Each side of a toy robot's head needs an upright frame that carries the ear's axle and ties the head's ring to the parts inside.

Datum is the ear axle and the frame's middle plane; places are given as forward, up. The axle, a 4.75 mm cross with 1.8 mm ribs, passes through (0, 0). Pins of 4.8 mm pass through at (38.6, 16), (38.6, -16) and (16, -38.6), where the neighbours leave a gap of 8.2 mm. Their 5.9 mm collars reach in to 3.2 mm from the middle plane. A cross end like the axle, for a hose, enters at (10, 30.6).

Balls 10 mm across lie in the same plane, 41.8 mm from the datum, at 67.5, 112.5, 157.5 and 202.5 degrees up from forward. Lifting the robot by its headphones puts 8 N upward on the axle, 35 mm outside the frame. 100,000 a year.

The hard case is the overhung axle: 8 x 35 = 280 N mm, which tries to tip its hole. The axle therefore gets a boss 8 mm across and 7.8 mm long in the middle of a ribbed disc.

The disc is 66 mm across, 3.8 mm clear of the balls, with a 1.6 mm web and a rim 5.6 mm high. One upright rib and two level ones cross it. The two forward pins, 16 mm above and 16 mm below the axle, hold the disc against tipping with 280 N mm / 32 mm = 8.75 N each, one inward and one outward; the third lies off their upright line, so balance leaves it no share. The upright rib, 1.2 x 5.6 mm, therefore takes half the moment above the boss and half below: 140 N mm / 6.3 mm³ = 22 MPa, even before the web helps. ABS yields at about 40 to 45 MPa and bears that.

Forward and below, the web reaches out to three lugs with counterbored 4.9 mm pin holes, each braced by a short rib. A fourth boss holds the hose's cross end and clears the nearest ball by 1.3 mm. All holes run the same way, so the mould simply opens, parted through the web, with no slides.

CAD program (CadQuery, mm):

```python
"""Head frame. Carries an ear's axle and the hose's socket; its three lugs are pinned to the ring."""

import math
import cadquery as cq

U = 8
THICK, WIDE = 7.8, 7.4  # a lug along and across its hole
HOLE = 4.9
CBORE, CBORE_AT = 6.1, 3.1  # counterbore, and its floor from the middle plane
CORE_DRAFT = 0.55
AXLE, RIB, RIB_ROOT = 4.75, 1.8, 0.4
GRIP = 0.03
CROSS_PLAY = 0.02  # a cross hole is so much wider than its axle across the ribs' flanks, and pinches only their tips, by GRIP in the middle, so that a child can push the axle in and pull it out
PLAY = 0.1  # the pin holes' cutters reach so far beyond U / 2 from the middle plane
DRAFT = 1
SKIN = 1.4  # thickness of the rim
WEB = 1.6
RING_SIDE = 4 * U
RING_R = RING_SIDE / 2 / math.tan(math.radians(22.5))  # to the middle of a side
HOSE_R = RING_R - U
HOSE_SOCKET = 10
FRAME_D = 66  # head side frame
RIB_H = 5.6  # height of the rim and the stiffening ribs


def polar(radius, degrees):
    return radius * math.cos(math.radians(degrees)), radius * math.sin(math.radians(degrees))


def pin_core():
    """A pin hole along z, counterbored at both ends."""
    r, end, lean = HOLE / 2, U / 2 + PLAY, math.tan(math.radians(CORE_DRAFT))
    half = (
        cq.Workplane("XZ")
        .polyline([
            (0, 0),
            (r, 0),
            (r + lean * CBORE_AT, CBORE_AT),
            (CBORE / 2, CBORE_AT),
            (CBORE / 2 + 2 * lean, end),
            (0, end),
        ])
        .close()
        .revolve(360, (0, 0, 0), (0, 1, 0))
    )
    return half.mirror("XY", union=True)


def cross_core():
    """A through hole for an axle along z, tightest in the middle."""
    length, r = U / 2, (AXLE - GRIP) / 2
    flare = length * math.tan(math.radians(CORE_DRAFT))
    half = cq.Workplane(obj=cq.Solid.makeCone(r, r + flare, length))
    # the four corners between the ribs
    side = U / 2
    at = (RIB + CROSS_PLAY) / 2 + side / 2
    corner = (
        cq.Workplane("XY")
        .placeSketch(cq.Sketch().rect(side, side).vertices().fillet(RIB_ROOT - CROSS_PLAY / 2))
        .extrude(length, taper=CORE_DRAFT)
        .translate((at, at, 0))
    )
    for angle in (0, 90, 180, 270):
        half = half.cut(corner.rotate((0, 0, 0), (0, 0, 1), angle))
    return half.mirror("XY", union=True)


def pillar(d):
    """Round post, d across in the middle plane."""
    end = THICK / 2
    small = d / 2 - end * math.tan(math.radians(DRAFT))
    return (
        cq.Workplane("XZ")
        .polyline([(0, -end), (small, -end), (d / 2, 0), (small, end), (0, end)])
        .close()
        .revolve(360, (0, 0, 0), (0, 1, 0))
    )


def ring_corner(k):
    """x (forward) and y (up) of a corner of the head's rings, counted from the upper front one over the top to the rear and on round."""
    return polar(RING_R / math.cos(math.radians(22.5)), 22.5 + 45 * k)


lugs, socket = [ring_corner(k) for k in (0, 6, 7)], (HOSE_SOCKET, HOSE_R)

# web
web_plane = cq.Workplane("XY", origin=(0, 0, -WEB / 2))
part = web_plane.circle(FRAME_D / 2).extrude(WEB).union(
    cq.Workplane("XY", origin=(0, 0, -WEB / 2))
    .polyline([(0, 0), *[ring_corner(k) for k in (6, 7, 0)], socket])
    .close()
    .extrude(WEB)
)

# rim and ribs
rim = (
    cq.Workplane("XY", origin=(0, 0, -RIB_H / 2))
    .circle(FRAME_D / 2 - 0.3)
    .circle(FRAME_D / 2 - 0.3 - SKIN)
    .extrude(RIB_H)
)
part = part.union(rim)
for y in (-(WIDE - 1) / 2, (WIDE - 1) / 2):
    part = part.union(cq.Workplane("XY").box(FRAME_D - 2, 1.2, RIB_H).translate((0, y, 0)))
part = part.union(cq.Workplane("XY").box(1.2, FRAME_D - 2, RIB_H))
for k in (0, 6, 7):
    x, y = ring_corner(k)
    part = part.union(
        cq.Workplane("XY")
        .box(U, 1.2, RIB_H)
        .rotate((0, 0, 0), (0, 0, 1), 22.5 + 45 * k)
        .translate((x * 0.86, y * 0.86, 0))
    )

# lugs and sockets
for x, y in [*lugs, socket]:
    part = part.union(pillar(WIDE).translate((x, y, 0)))
part = part.union(pillar(U))

for x, y in lugs:
    part = part.cut(pin_core().translate((x, y, 0)))
for x, y in [(0, 0), socket]:
    part = part.cut(cross_core().translate((x, y, 0)))

result = part
```
